Design the link between a mower's height knob and the sleeve that it turns. The knob sits on a panel that is lowered blind onto the machine, so the link must find the sleeve by itself, in one angular position only. z is taken from the panel's upper face, on the sleeve's axis.

- Panel: 3 mm thick, hole Ø19.2, its lower edge chamfered 0.6 mm. The link must also hold the knob in it.
- Knob above: keyed hexagon socket, 15.2 mm across flats at z 12, with a Ø8.2 screw boss inside that ends at z -1 and takes a 3.9 mm thread-forming screw from below.
- Sleeve below: keyed hexagon socket, 15 mm across flats, from z -13.5 to -25.5, its mouth opened to Ø19.4. Its axis may be 0.6 mm off.
- Key of both sockets: the corner toward +x is cut back to a flat, which lies 0.49 of the width across flats from the axis.
- Round the sleeve a seal sits in a boss of Ø34, top at z -16. Rain through the panel's hole must not drip into it.

Torque 4 N m, outdoors; 20,000 a year.

Acetal slides in the panel's hole without grease and takes up little water, so the fits stay. It is injection moulded and parts in the middle of its flange.

The journal is just under Ø18 in a Ø19.2 hole, which gives the 0.6 mm of float the sleeve may ask for. Below, the hexagon is 14.5 mm at its tip and ends in a cone 10.8 mm across, which enters the sleeve's mouth well off centre. One corner of each hexagon is cut back, so it drops home in one position. About 4 mm of full hexagon engages.

Under the panel a Ø38 flange stops the knob from lifting out. It also overhangs the Ø34 boss by at least 1.3 mm all round, even when it has floated aside, so rain drips outside the seal. A 3 mm web inside takes the screw's head. Where the hexagons are full, the bore leaves at least 2.4 mm of wall, and 4 N m gives about 8 MPa of shear.

CAD program (build123d, mm):

```python
"""Knob coupler. Holds the knob in the panel, and drops into the sleeve's hexagon in one position when the panel is lowered. Its flange sheds rain clear of the sleeve's seal.
z = 0 is the panel's upper face."""

from math import cos, radians, sin, tan
from build123d import *

DRAFT = 0.6
WALL = 3.0
THIN = 2.5
THIN_R = THIN / 2
BIG_CLEAR = 4.5
BIG_BOSS = 9
SKIN = 3.0  # thickness of the panel
WELL_Z = 189  # the panel's upper face, over the ground, as is SLEEVE_TOP
JOURNAL_D = 18
KNOB_HEX = 15
KNOB_HEX_H = 12
DRIVE_HEX = 15
UMBRELLA_D = 38
HEX_KEY = 0.49
SLEEVE_TOP = 163.5


def polar(r, angle):
    return r * cos(radians(angle)), r * sin(radians(angle))


def around(r, count, first=0):
    return [polar(r, first + 360 * k / count) for k in range(count)]


def at_height(edges, z):
    return edges.filter_by(lambda edge: all(abs((edge @ u).Z - z) < 1e-4 for u in (0, 0.3, 1)))


def upright(edges):
    return edges.filter_by(lambda edge: abs((edge % 0.5).Z) > 0.9)


def inside_corners(part):
    """The edges along which two faces meet in a hollow."""
    normals, corners = {}, ShapeList()
    for face in part.faces():
        for edge in face.edges():
            normal = face.normal_at(edge @ 0.5)
            if normal.cross(normals.setdefault(edge, normal)).dot(edge % 0.5) < -0.5:
                corners.append(edge)
    return corners


def rounded(block, z, r):
    """The block with its edge at height z rounded. Cut away, it leaves a pocket with that radius round its floor."""
    return block.fillet(r, at_height(block.edges(), z))


def footed(block, z, r, lean=0.0):
    """A wall, rib or boss with a radius round its root, where it stands on a floor or hangs from one at height z. The floor may lean about x."""
    box = block.bounding_box()
    low = z - 3 if box.center().Z > z else z
    floor = slab(box.size.X + 4 * r, box.size.Y + 4 * r, low, low + 3, tuple(box.center())[:2]).rotate(Axis((0, 0, z), (1, 0, 0)), lean)
    joined = block + floor
    return joined.fillet(r, inside_corners(joined)) - floor


def post(d, root, tip, at=(0, 0), draft=DRAFT):
    """A round post, or the hole that a core pin leaves: d across at its tip, and wider toward its root."""
    plane, h = Plane((*at, root), z_dir=(0, 0, 1 if tip > root else -1)), abs(tip - root)
    return Solid.make_cone(d / 2 + h * tan(radians(draft)), d / 2, h, plane) if draft else Solid.make_cylinder(d / 2, h, plane)


def bore(d, z0, z1, at=(0, 0)):
    return post(d, z0, z1, at, 0)


def profile_face(profile):
    """The face in the xz plane with corners (r, z). A third size is the radius of that corner."""
    face = Face(Wire.make_polygon([(r, 0, z) for r, z, *_ in profile]))
    for r, z, radius in (corner for corner in profile if len(corner) == 3):
        face = face.fillet_2d(radius, face.vertices().sort_by_distance((r, 0, z))[:1])
    return face


def turned(profile):
    """The solid that a profile sweeps about z."""
    return Solid.revolve(profile_face(profile), 360, Axis.Z)


def hexagon(flats, root, tip, draft=DRAFT, keyed=False):
    """keyed: the corner toward +x is cut back."""
    wires = []
    for size, z in ((flats + 2 * abs(tip - root) * tan(radians(draft)), root), (flats, tip)):
        corners, cut = around(size / 3 ** 0.5, 6), HEX_KEY * size
        if keyed:
            corners[:1] = [(cut, side * (size - cut * 3 ** 0.5)) for side in (-1, 1)]
        wires.append(Wire.make_polygon([(x, y, z) for x, y in corners]))
    return Solid.make_loft(wires, ruled=True)


def slab(length, width, z0, z1, at=(0, 0)):
    return Solid.make_box(length, width, z1 - z0, Plane((at[0] - length / 2, at[1] - width / 2, z0)))


flange, tip = -SKIN - 0.3, SLEEVE_TOP + 2 - WELL_Z
spigot = hexagon(KNOB_HEX, 0.5, KNOB_HEX_H, keyed=True)
with BuildPart() as coupler:
    add([footed(post(JOURNAL_D - 0.1, flange, 0.5), flange, THIN_R), spigot.fillet(THIN_R + 0.2, upright(spigot.edges()))])
    add(bore(UMBRELLA_D, flange - THIN, flange))
    add(footed(hexagon(DRIVE_HEX - 0.5, flange - THIN, tip, keyed=True) & turned([(0, tip), (5.4, tip), (9, tip + 5), (9, 0), (0, 0)]), flange - THIN, THIN_R))  # the cone finds the socket
    add([rounded(post(BIG_BOSS + 0.6, KNOB_HEX_H, -1), -1, 0.6), rounded(post(8.4, tip, -1 - WALL), -1 - WALL, 0.45), bore(BIG_CLEAR, -6, 0)], mode=Mode.SUBTRACT)

result = coupler.part
```
